- Flange along a long side of an oil tank. The cover is bolted down on it, over a gasket.
- Datum: the outer face of the tank's side wall, and the flange's top. The tank is 1320 long, and similar flanges meet this one at both corners.
- The wall is 1.2 mm sheet and ends 50 below the datum. Its cooling fins begin 75 below it.
- The cover is 8 thick and ends 65 out from the wall. Along this side it has nine 11 mm holes for M10 x 25 bolts, 165 apart from the middle and 36 out.
- The gasket lies from 12 to 54 out. It is squeezed to 5 mm, where the cover lands on a wire 7 out.
- At 35 kPa the relief valve opens. The cover then pulls with 0.9 kN on each bolt.
- Hot oil inside, no leaks. 400 a year.

A thin tank wall cannot hold a gasket flat, so it gets a stiff edge: steel angle 60 x 60 x 10 in S235, sawn, drilled and welded on. Angle brings both faces that are needed, one for the wall and one for the gasket.

- **Upright leg, 60 mm:** it laps the wall's top by 10 mm and ends 15 mm above the fins, which leaves room to weld.
- **Flange, 60 mm, pointing outward:** it carries the gasket's whole width. The tapped holes can run right through it without opening into the oil.
- **Thickness, 10 mm:** an M10 bolt gets a full diameter of thread. The valve's pressure bends the flange between leg and bolt to only 900 × 26 / (165 × 10² / 6) = 8.5 MPa.
- **Nine M10 threads:** 165 mm apart and 36 mm out, under the cover's holes.
- **Mitred ends:** 1320 mm long inside and 1440 outside, so that four flanges close into one flat frame under the gasket.

The model, in CadQuery:

```python
"""Long rim."""

import cadquery as cq

TANK_L = 1320
RIM = 60
RIM_T = 10
RIM_BOLT = 36

length = TANK_L

angle = (
    cq.Workplane("YZ")
    .polyline([(0, 0), (RIM, 0), (RIM, -RIM_T), (RIM_T, -RIM_T), (RIM_T, -RIM), (0, -RIM)])
    .close()
    .extrude(length / 2 + RIM, both=True)
)

mitres = (
    cq.Workplane("XY")
    .polyline([(-length / 2, 0), (length / 2, 0), (length / 2 + RIM, RIM), (-length / 2 - RIM, RIM)])
    .close()
    .extrude(-RIM)
)

bolt_holes = (
    cq.Workplane("XY", origin=(0, RIM_BOLT, 0))
    .rarray(TANK_L / 8, 1, 9, 1)
    .circle(10 / 2)
    .extrude(-RIM_T)
)

result = angle.intersect(mitres).cut(bolt_holes)
```
